Design the shaft that joins a reducer to the drive wheel of a transport robot; 2,000 a year. Distances run outward from the face on which the hub's housing sits. Two 6005 bearings (25 x 47 x 12) lie at 0 to 12 and 20 to 32 mm, with 8 mm spacers between their inner and outer rings. A 7 mm wide M25 x 1.5 locknut clamps them from the inner side. A lip seal for 30 mm runs at 35 to 42 mm. The reducer's 14 mm output shaft, with a 5 mm DIN 6885 key, comes from inside and ends at 19 mm. The wheel seats at 51 mm, with a 30 mm bore and six M6 screws on a 46 mm circle. The tyre, 150 mm across and centred at 38 mm, brings 1 kN down, 375 N sideways and 48 N m. Floors are wet.

The shaft carries the wheel's load so that the reducer sees torque only. I turn it from 42CrMo4, because a keyway and a thread share a thin wall at its inner end: 12.5 − 9.3 = 3.2 mm, less the thread's depth.

Seats, thread and bore are cut in one chucking, so they run true. The bearing seats are 25.01 mm for a light press. They end at a 30 mm shoulder, against which the locknut pulls both inner rings. The same 30 mm is ground as the seal's land.

The 14 mm socket ends at 22 mm, 3 mm past the reducer's shaft, and then opens to 20 mm. At the outer bearing the tube is 25/20 mm. There 1 kN × 12 mm plus 375 N × 75 mm gives 40 N m, or 44 MPa, and about 64 MPa together with the 48 N m of torque.

A 60 mm flange, 8 mm thick, takes the six M6 threads, and a 6 mm long pilot centres the wheel. The rest is blackened, but blackening alone does not keep rust off on wet floors. So before assembly I give the flange's rim and back a coat of anti-corrosion wax, and the 30 mm land a coat of grease. The wheel's seat and the threads stay clear of wax, because the screws pass the torque by friction. The model below is of the shaft alone, without the bearings' spacers, which are pieces of their own; the two coats are noted in it.

CAD program (build123d, mm):

```python
"""Hub shaft."""

import math
from build123d import *

HUB_SCREW_R = 23
HUB_BEARING = (25, 47, 12, 32)  # 6005: bore, outside, width, shoulder of the inner ring
CIRCLIP_Z = 32
SEAL_D = 30  # this land is greased before assembly
HUB_FLANGE_Z = 43
HUB_FLANGE_T = 8  # rim and back are waxed before assembly, the wheel's seat and the threads are not
SHAFT_D, KEY_W, KEY_TOP = 14, 5, 9.3  # DIN 6885
SEAT_GRIP = 0.01


def polar(r, angle, about=(0, 0)):
    return about[0] + r * math.cos(math.radians(angle)), about[1] + r * math.sin(math.radians(angle))


def box(x0, x1, y0, y1, z0, z1):
    return Solid.make_box(abs(x1 - x0), abs(y1 - y0), abs(z1 - z0), Plane((min(x0, x1), min(y0, y1), min(z0, z1))))


def ring(r, count, start=0):
    return [polar(r, start + 360 * k / count) for k in range(count)]


def half_section(outside, inside=None):
    """Half section of a turned piece from its outside and its bore, each a list of (diameter, z) with z rising."""
    points = outside + (inside or [(0, outside[0][1]), (0, outside[-1][1])])[::-1]
    with BuildSketch(Plane.XZ) as section:
        with BuildLine():
            Polyline(*[(d / 2, z) for d, z in points], close=True)
        make_face()
    return section.sketch


def land(d, z0, z1, first=0.0, last=0.0):
    """A length of one diameter for such a list; first and last chamfer its ends (negative in a bore)."""
    return ([(d - 2 * first, z0)] if first else []) + [(d, z0 + abs(first)), (d, z1 - abs(last))] + ([(d - 2 * last, z1)] if last else [])


HUB_FACE = HUB_FLANGE_Z + HUB_FLANGE_T
HUB_THREAD = (-8.5, 1.5)  # M25 x 1.5 for a KM5 locknut
HUB_SHAFT_OUT = land(HUB_BEARING[0], HUB_THREAD[0], HUB_THREAD[1] + 1.5, 1.2) + land(HUB_BEARING[0] + SEAT_GRIP, HUB_THREAD[1] + 2.5, CIRCLIP_Z) + land(SEAL_D, CIRCLIP_Z, HUB_FLANGE_Z, 0.8) + land(60, HUB_FLANGE_Z, HUB_FACE, 0.5, 0.5) + land(SEAL_D - 0.03, HUB_FACE, HUB_FACE + 6, 0, 0.5)
HUB_SOCKET_Z = 22
HUB_SHAFT_IN = land(SHAFT_D + 0.03, -8.5, HUB_SOCKET_Z, -0.5) + land(20, HUB_SOCKET_Z, HUB_FACE + 6, 0, -0.5)

with BuildPart() as shaft:
    revolve(half_section(HUB_SHAFT_OUT, HUB_SHAFT_IN), Axis.Z)
    add(box(0, KEY_TOP, -KEY_W / 2, KEY_W / 2, -8.5, HUB_SOCKET_Z), mode=Mode.SUBTRACT)
    with BuildSketch(Plane.XY.offset(HUB_FLANGE_Z)):
        with Locations(*ring(HUB_SCREW_R, 6)):
            Circle(3)
    extrude(amount=HUB_FLANGE_T, mode=Mode.SUBTRACT)

result = shaft.part
```
